In a drone's camera gimbal, this arm hangs from the pan hub, turns endlessly about the vertical pan axis and carries the roll motor, with about 0.25 kg in front of it. Its top meets the 19 mm hub with three M2 screws on a 13 mm circle round a 6 mm cable passage; the roll axis lies 55 mm below that face, and the roll motor's flat back stands 44.5 mm behind the pan axis, with three M2 screws on a 20 mm circle, a cable passage at its centre and a 3 mm lead hole 10 mm above it. Behind the motor sits a 36 mm square circuit board, on four M2 screws in a 29 mm square that need threads here, and an angle sensor is bonded on top, 11.8 to 22.8 mm behind the pan axis (300 a year, landings at 3 g).

The two mating faces are square to each other, so one strip with one bend joins them. I laser-cut it from 3 mm 5052-H32, which bends without cracking at an inside radius of 3 mm.

A 3 g landing puts 0.25 x 29.4 = 7.4 N some 45 mm in front of the upright. That bends the 19 x 3 mm section with 0.33 N m, or 12 MPa. Stiffness matters more than strength here, as flex would show in the picture.

The strip is as wide as the hub. The upright ends in a 36 mm square that backs the circuit board, and the 3 mm sheet gives its M2 screws enough thread without nuts. The 6 mm holes leave room for sleeving round the leads. All holes lie clear of the bend.

The part in build123d (millimetres):

```python
"""Pan arm, drawn upside down: the face on the hub is z = 0 and z points down; the pan axis is x = y = 0, and x points back."""

import math
from build123d import *

CLEAR = {2: 2.2, 2.5: 2.7, 3: 3.2}  # clearance drills
PLATE = 2
PAN_Y, CAMERA_Y, CAMERA_Z = -50, -61.5, 114
FLOAT_Z = 173
GM_H = 18
GM_BASE_BOLTS = 20
GM_BELL_BOLTS = 13
GM_LEAD, LEAD_HOLE, CABLE_HOLE = (-10, 0), 3, 6  # where its phase leads leave the base; holes for sleeved leads
SHROUD_FLOOR = 2
HOUSING_H = 22
PAN_HUB_H = 8
ARM_T = 3
ARM_W = 19
PAN_FACE_Z = FLOAT_Z + PLATE + HOUSING_H - SHROUD_FLOOR - GM_H
ROLL_FACE_Y = CAMERA_Y + 36
BACK_Y = ROLL_FACE_Y + GM_H + SHROUD_FLOOR  # inner face of the pan arm's upright
GIMBAL_BOARD = 36
GIMBAL_BOARD_HOLES = 29
X = Vector(1, 0, 0)
Z = Vector(0, 0, 1)


def polar(r, angle):
    return r * math.cos(math.radians(angle)), r * math.sin(math.radians(angle))


def ring(d, count, first=0):
    return [polar(d / 2, first + 360 * k / count) for k in range(count)]


def four(x, y):
    return [(x, y), (-x, y), (-x, -y), (x, -y)]


GM_BASE_SPOTS = ring(GM_BASE_BOLTS, 3)
GM_BELL_SPOTS = ring(GM_BELL_BOLTS, 3)
GIMBAL_BOARD_SPOTS = four(GIMBAL_BOARD_HOLES / 2, GIMBAL_BOARD_HOLES / 2)
PAN_ARM_TOP = PAN_FACE_Z - PAN_HUB_H


def holes(spots, d):
    """Round holes in the sketch that is being drawn."""
    with Locations(*spots):
        Circle(d / 2, mode=Mode.SUBTRACT)


def angle_piece(base, flange, width, t, inner):
    """Sheet with one square bend of radius t: the base lies on z = 0, the flange rises with its inner face at x = inner."""
    with BuildPart() as piece:
        extrude(base, amount=t)
        with BuildSketch(Plane.XZ):
            with Locations((inner - t, 2 * t)):
                Circle(2 * t)
                Circle(t, mode=Mode.SUBTRACT)
                Rectangle(2 * t, 2 * t, align=(Align.MIN, Align.MAX), mode=Mode.INTERSECT)
        extrude(amount=width / 2, both=True)
        extrude(Plane((inner + t, 0, 0), Z, -X) * flange, amount=t)
    return piece.part


def strip(start, end, width):
    with Locations(((start + end) / 2, 0)):
        Rectangle(abs(end - start), width)


def bell_leg(inner):
    """The leg of a gimbal arm that is screwed to a motor's bell."""
    with BuildSketch() as leg:
        Circle(ARM_W / 2)
        strip(0, inner - ARM_T, ARM_W)
        holes([(0, 0)], CABLE_HOLE)
        holes(GM_BELL_SPOTS, CLEAR[2])
    return leg.sketch


inner, axis = BACK_Y - PAN_Y, PAN_ARM_TOP - CAMERA_Z
with BuildSketch() as upright:
    strip(2 * ARM_T, axis, ARM_W)
    with Locations((axis, 0)):
        RectangleRounded(GIMBAL_BOARD, GIMBAL_BOARD, 4)
    holes([(axis, 0)], CABLE_HOLE)
    holes([(axis + x, y) for x, y in GM_BASE_SPOTS], CLEAR[2])
    holes([(axis + GM_LEAD[0], 0)], LEAD_HOLE)
    holes([(axis + x, y) for x, y in GIMBAL_BOARD_SPOTS], 2)

result = angle_piece(bell_leg(inner), upright.sketch, ARM_W, ARM_T, inner)
```
